Please design the outer grip cover for the near side of a pocket grafting knife. It is what the palm and fingers feel all day, wet or dry, and it should look right on a traditional tool.

It is glued to a flat steel plate. From the plate's front lower corner, x to the butt and y up, the outline is (0, 0), (95.2, 0), (94, 15.5), (0, 13), corners 0.5 mm. Stay within 5 mm of the plate.

Two pins come through and are headed on the cover: 2.46 mm at (5.5, 8) with a 4.2 mm head, and 1.96 mm at (87.5, 5) with a 3 mm head. The undersides of both heads sit 3.8 mm from the plate. A third pin ends on the plate at (40, 2.8) in a domed head, 3.3 mm across and 1 mm high, which must stay hidden.

The hand presses with up to 150 N. 2,000 a year.

A warm grip with a traditional look points to wood: acacia, routed from thin board and oiled except on the glue face. The flat back is also the face it is held by for routing.

Thickness is 4.2 mm. Both long edges carry a 5 mm radius, which runs out almost square to the plate, so the palm meets no corner. At the butt a flat bevel starts 2 mm in and lies 30° to the end face.

The heads need flat seats in a rounded surface, so each gets a spot face 0.4 mm deep and 0.2 mm wider than its head. That puts the seats at the 3.8 mm asked for. The holes are 2.6 and 2.1 mm, which leaves 0.14 mm for the pins to swell as they are headed.

The hidden head lies in a blind pocket, 3.6 mm across with 0.5 mm of straight wall and a 118° drill point. About 2 mm of wood remains over its tip, and 0.8 mm beside it at the rounded edge.

CAD program (CadQuery, mm):

```python
"""Near scale."""

from math import atan, degrees, radians, tan
import cadquery as cq

LENGTH, FRONT_DEPTH, BUTT_DEPTH, BUTT_RAKE, CORNER_R = 94, 13, 15.5, 1.2, 0.5
SCALE_T, SCALE_R, BUTT_BEVEL, BUTT_BEVEL_ANGLE = 4.2, 5, 2, 30
PIVOT = (5.5, 8)
PIVOT_HEAD = 4.2
REAR = (87.5, 5)
REAR_HEAD = 3
HEAD_SUNK, HEAD_PLAY = 0.4, 0.2  # flat seats for the heads in the crown of the scales
PIN_HOLE = 2.5
REAR_HOLE = 2
CENTRE = (40, 2.8)  # third pin, whose head lies hidden in the pocket
POCKET_D = 3.6
POCKET_DEPTH = 0.5
POCKET_POINT = 118
WOOD_PLAY = 0.1  # room for the pins to swell
SIDE_VIEW = [(0, 0), (LENGTH + BUTT_RAKE, 0), (LENGTH, BUTT_DEPTH), (0, FRONT_DEPTH)]
SCALE_HOLES = [(PIVOT, PIN_HOLE + WOOD_PLAY, PIVOT_HEAD + HEAD_PLAY), (REAR, REAR_HOLE + WOOD_PLAY, REAR_HEAD + HEAD_PLAY)]


def handle_outline():
    return cq.Sketch().polygon([*SIDE_VIEW, SIDE_VIEW[0]]).vertices().fillet(CORNER_R)


rake = degrees(atan(BUTT_RAKE / BUTT_DEPTH))
bevel = cq.Location((*SIDE_VIEW[1], SCALE_T), (0, 0, 1), rake) * cq.Location((-BUTT_BEVEL, 0, 0), (0, 1, 0), 90 - BUTT_BEVEL_ANGLE)
cover = (
    cq.Workplane("XY", origin=(0, 0, SCALE_T))
    .polyline(SIDE_VIEW)
    .close()
    .extrude(-2 * SCALE_R)
    .faces(">Z")
    .edges("<Y or >Y")  # both long edges
    .fillet(SCALE_R)
    .cut(cq.Workplane(cq.Plane(bevel)).rect(4 * BUTT_DEPTH, 4 * BUTT_DEPTH).extrude(BUTT_DEPTH))
    .intersect(cq.Workplane("XY").placeSketch(handle_outline()).extrude(SCALE_T))
)
for at, d, seat in SCALE_HOLES:
    cover = cover.faces(">Z").workplane(origin=(*at, SCALE_T)).cboreHole(d, seat, HEAD_SUNK)

pocket = (
    cq.Workplane("XZ", origin=(*CENTRE, 0))
    .polyline([
        (0, 0),
        (POCKET_D / 2, 0),
        (POCKET_D / 2, POCKET_DEPTH),
        (0, POCKET_DEPTH + POCKET_D / 2 / tan(radians(POCKET_POINT / 2))),
    ])
    .close()
    .revolve(360, (0, 0, 0), (0, 1, 0))
)

result = cover.cut(pocket)
```
